Three M5 screws hold the plastic cover of a pull starter to an engine. Plastic under a screw head creeps and the screw loosens, so each hole gets a bush.

- The hole is 7.0 mm across and 9 mm long. It is straight for 4.5 mm from the outer side, then widens slightly towards the engine.
- The outer side has a flat seat at least 9.4 mm across.
- The M5 screw clamps with about 3 kN, which must reach the crankcase without passing through the plastic.
- The bush must also hold the cover down, and stay in its hole before the cover is mounted.
- Oil mist and weather, up to 80 °C.
- 120,000 a year.

The clamp load has to run from screw head to crankcase in metal. The bush is therefore 9.1 mm long under its flange, so its foot stands 0.1 mm proud of the 9 mm plastic. The flange, 8.6 mm across and 0.8 mm thick, lies on the flat seat and holds the cover down.

A bore of 5.3 mm passes the M5 screw. The outside is 7.06 mm over a rolled knurl, a press fit of 0.06 mm in the straight part of the hole. The foot is slightly smaller, as a lead-in. Its ring has 15 mm², so 3 kN makes about 200 MPa, which work-hardened brass can take.

Brass resists the weather and heads well. At 120,000 a year, cold heading from wire and piercing wastes far less than turning, and the plain stepped shape has no undercut.

The model, in CadQuery:

```python
"""Sleeve."""

import cadquery as cq

TRAY_DEPTH = 9
SLEEVE_D, SLEEVE_BORE, SLEEVE_FLANGE = 7, 5.3, (8.6, 0.8)  # bore for M5
PRESS = 0.06  # they are this much larger than their seats, and held by a rolled knurl that is drawn smooth
SLEEVE_PROUD = 0.1


# z = 0 is the underside of its flange
r, bore, foot, flange = (SLEEVE_D + PRESS) / 2, SLEEVE_BORE / 2, -TRAY_DEPTH - SLEEVE_PROUD, (SLEEVE_FLANGE[0] / 2, SLEEVE_FLANGE[1])

result = (
    cq.Workplane("XZ")
    .polyline([(bore, foot), (r - 0.08, foot), (r, foot + 0.5), (r, 0), (flange[0], 0), flange, (bore, flange[1])])
    .close()
    .revolve(360, (0, 0, 0), (0, 1, 0))
    .faces(">Z")
    .edges()
    .fillet(0.3)
)
```
